A rover's two wheels and their chain sprocket turn together on this piece. From its middle, two flange bearings of 12 mm bore are centred at ±108.8 mm and grip it with M3 set screws at ±116.8, the sprocket's teeth lie at +31 with an M6 set screw at +23.6, and the wheel hubs have M6 set screws at ±127.5 and bores that end at ±148; all bores are 12 mm and must slide on from the ends. The chain drives it with 4 N m, 9 at peak, and then pulls sideways with 320 N; each wheel bears up to 100 N at ±149 mm. It works in blown sand and dew, and four are made a year.

Every bore is 12 mm, so this is a plain bar with no shoulders, and the set screws fix everything along it. I take bright 303 stainless, which machines freely and stands the dew, and grind it to 11.96 mm so that bearings, sprocket and hubs slide on by hand.

The chain's peak pull sizes it: 320 N between the bearings gives about 16 N m at the end of the flat under the sprocket's set screw. With that flat cut, the section modulus is near 150 mm³, so it sees about 110 MPa. A wheel's 100 N on its 40 mm overhang adds 4 N m at most, and the peak torque of 9 N m brings 30 MPa of shear. All together that is about 145 MPa at worst, and even soft 303 yields only at 190 or more. As the bar turns, its bending reverses: at the everyday 4 N m this is about 75 MPa, or 150 if the flat's sharp end doubles it, and 303 lastingly bears some 200.

Three flats, 12 mm long and about 1 mm deep, lie under the M6 set screws. They all face one way, so they are milled in one clamping, and burrs from these screws stay below the surface. The bearings' M3 screws bite on the full round, and what they raise there lies under the rings, where no file reaches: the bearings must be drawn off over it, and the bar filed smooth before they slide on again. The bar is 296 mm long, flush with the hubs, with 1 mm chamfers to lead it in.

CAD program (FreeCAD, mm):

```python
"""Axle. Along Z, with a flat toward +X under each M6 set screw"""

import FreeCAD as App
import Part
from FreeCAD import Vector

WHEEL_Y = 140
AXLE_D = 11.96
AXLE_LONG = 296
AXLE_CHAMFER = 1
AXLE_FLAT = 5
FLAT_LONG = 12
HUB_LONG = 13
HUB_FLANGE = 6
CHAIN_Y = 31
TOOTH_WIDE = 2.8
SPROCKET_HUB = 12
HUB_SCREW_Y = WHEEL_Y - HUB_FLANGE - HUB_LONG / 2
SPROCKET_SCREW = (TOOTH_WIDE + SPROCKET_HUB) / 2
AXLE_FLATS = (-HUB_SCREW_Y, CHAIN_Y - SPROCKET_SCREW, HUB_SCREW_Y)

axle = Part.makeCylinder(AXLE_D / 2, AXLE_LONG, Vector(0, 0, -AXLE_LONG / 2))
axle = axle.makeChamfer(AXLE_CHAMFER, [e for e in axle.Edges if isinstance(e.Curve, Part.Circle)])
for z in AXLE_FLATS:
    axle = axle.cut(Part.makeBox(2, AXLE_D, FLAT_LONG, Vector(AXLE_FLAT, -AXLE_D / 2, z - FLAT_LONG / 2)))

result = axle
Part.show(result)
```
